One servo turns four dart drums through this central gear. Heights are from the front face of the mounting plate, with the gear's axis square to it.

- It drives four idlers of 9 teeth, module 2, 25° pressure angle, with full-height teeth. Their axes are 41 mm away and their teeth lie from 0.6 to 4.2 mm high. The ratio is 32 to 9.
- In front of those teeth each idler has a second row, 13.75 mm across, up to 9.2 mm high. It must not be touched.
- Servo horn: an aluminium bar 20 by 8 by 3 mm with round ends, front face at 8.5 mm. An M2 screw with a 4 mm head enters the servo through its centre. The servo's 11.6 mm collar reaches 1.3 mm high.
- The darts' fins pass in front, from 20 mm up.
- Torque: 0.25 N m rated, 0.75 N m at stall.
- 50 a year. It must come off with a screwdriver.

With 32 teeth of module 2 the pitch circle is 64 mm. A 9-tooth idler can't take full-height teeth against it: beyond a tip radius of 33.8 mm they would dig into its roots. The teeth are therefore cut to 0.8 module, which gives 33.6 mm. That also clears the idler's second row by 0.5 mm. They are thinned by 0.4 mm for backlash, which suits printed flanks.

The gear is 10.9 mm deep, so it ends at 11.5 mm, 3 mm in front of the horn and clear of the fins. It is cored from behind to 55 mm across. That leaves a 1.6 mm front web and a 2 mm rim under the teeth, and makes room for the servo's collar.

A socket in the middle keys the horn. Its pocket is 20.2 by 8.2 mm and 2.6 mm deep, so the horn carries the torque and the screw only clamps. The screw's head is sunk in the 3 mm floor.

It is printed in PLA on its front face, with core and pocket open upward.

The part in CadQuery (millimetres):

```python
"""Driver gear; z = 0 is its rear face, 0.6 mm in front of the mounting plate."""

from math import acos, cos, degrees, pi, radians, sin, tan
import cadquery as cq

SLOT_PLAY = 0.2  # all round the sunk screw head
END_PLAY = 0.2
LEAD_IN = 0.4
PUSH = 0.2  # printed pocket that keys a horn
M2_HOLE = 2.2
M2_HEAD = 4
M2_HEAD_H = 1.6
SERVO_EAR_T = 2.5
SERVO_UP = 6.8
SERVO_COLLAR_H = 4
SPLINE_H = 3
SPLINE_TOP = SERVO_UP + SERVO_COLLAR_H + SPLINE_H
HORN_L = 20
HORN_W = 8
HORN_WEB = 4.2
HORN_TOP = SPLINE_TOP + HORN_WEB
PLATE_T = 7
BOSS_H = 0.4
MODULE, PRESSURE_ANGLE, WHEEL_TEETH = 2, 25, 32
STUB, BACKLASH = 0.8, 0.2  # in modules: the wheels' teeth are short and thin, the idlers' are full
GEAR_Z = BOSS_H + END_PLAY
FIRE_SERVO_Z = -PLATE_T - SERVO_EAR_T
DRIVER_WEB, DRIVER_RECESS, DRIVER_FLOOR, DRIVER_POCKET, DRIVER_WALL = 1.6, 55, 3, 2.6, 2  # cored from behind
DRIVER_W = FIRE_SERVO_Z + HORN_TOP + DRIVER_FLOOR - GEAR_Z


def polar(r, angle, about=(0, 0)):
    return (about[0] + r * cos(radians(angle)), about[1] + r * sin(radians(angle)))


def gear_outline(teeth, module, addendum=1.0, thinning=0.0):
    """Involute spur gear with a tooth on +x; addendum and thinning are in modules."""
    pitch = module * teeth / 2
    base, tip, root = pitch * cos(radians(PRESSURE_ANGLE)), pitch + addendum * module, pitch - 1.25 * module
    involute = lambda r: tan(acos(base / r)) - acos(base / r)
    half = lambda r: degrees((pi / 2 - thinning) / teeth + involute(pitch) - involute(r))
    start = max(base, root)
    radii = [start + (tip - start) * (k / 5) ** 1.5 for k in range(6)]
    outline = cq.Workplane("XY").moveTo(*polar(root, -half(start)))
    for k in range(teeth):
        at, step = 360 * k / teeth, 360 / teeth
        if start > root:
            outline = outline.lineTo(*polar(start, at - half(start)))
        outline = (
            outline.spline([polar(r, at - half(r)) for r in radii[1:]], includeCurrent=True)
            .threePointArc(polar(tip, at), polar(tip, at + half(tip)))
            .spline([polar(r, at + half(r)) for r in radii[-2::-1]], includeCurrent=True)
        )
        if start > root:
            outline = outline.lineTo(*polar(root, at + half(start)))
        outline = outline.threePointArc(polar(root, at + step / 2), polar(root, at + step - half(start)))
    return outline.close()


floor = DRIVER_W - DRIVER_FLOOR
mouth = floor - DRIVER_POCKET

# a socket keys the horn, and the spline screw clamps its floor
socket = (
    cq.Workplane("XY", origin=(0, 0, DRIVER_W))
    .slot2D(HORN_L + 2 * DRIVER_WALL, HORN_W + 2 * DRIVER_WALL)
    .extrude(-DRIVER_FLOOR - DRIVER_POCKET)
)
pocket = cq.Workplane("XY", origin=(0, 0, floor)).slot2D(HORN_L + PUSH, HORN_W + PUSH).extrude(-DRIVER_POCKET)
mouth_edges = cq.selectors.BoxSelector(
    (-(HORN_L + DRIVER_WALL) / 2, -(HORN_W + DRIVER_WALL) / 2, mouth - 0.1),
    ((HORN_L + DRIVER_WALL) / 2, (HORN_W + DRIVER_WALL) / 2, mouth + 0.1),
    boundingbox=True,
)

gear = (
    gear_outline(WHEEL_TEETH, MODULE, STUB, BACKLASH)
    .extrude(DRIVER_W)
    .cut(cq.Workplane("XY").circle(DRIVER_RECESS / 2).extrude(DRIVER_W - DRIVER_WEB))
    .union(socket)
    .cut(pocket)
    .edges(mouth_edges)
    .chamfer(LEAD_IN)
)

result = (
    gear.copyWorkplane(cq.Workplane("XY", origin=(0, 0, DRIVER_W)))
    .pushPoints([(0, 0)])
    .cboreHole(M2_HOLE, M2_HEAD + 2 * SLOT_PLAY, M2_HEAD_H)
)
```
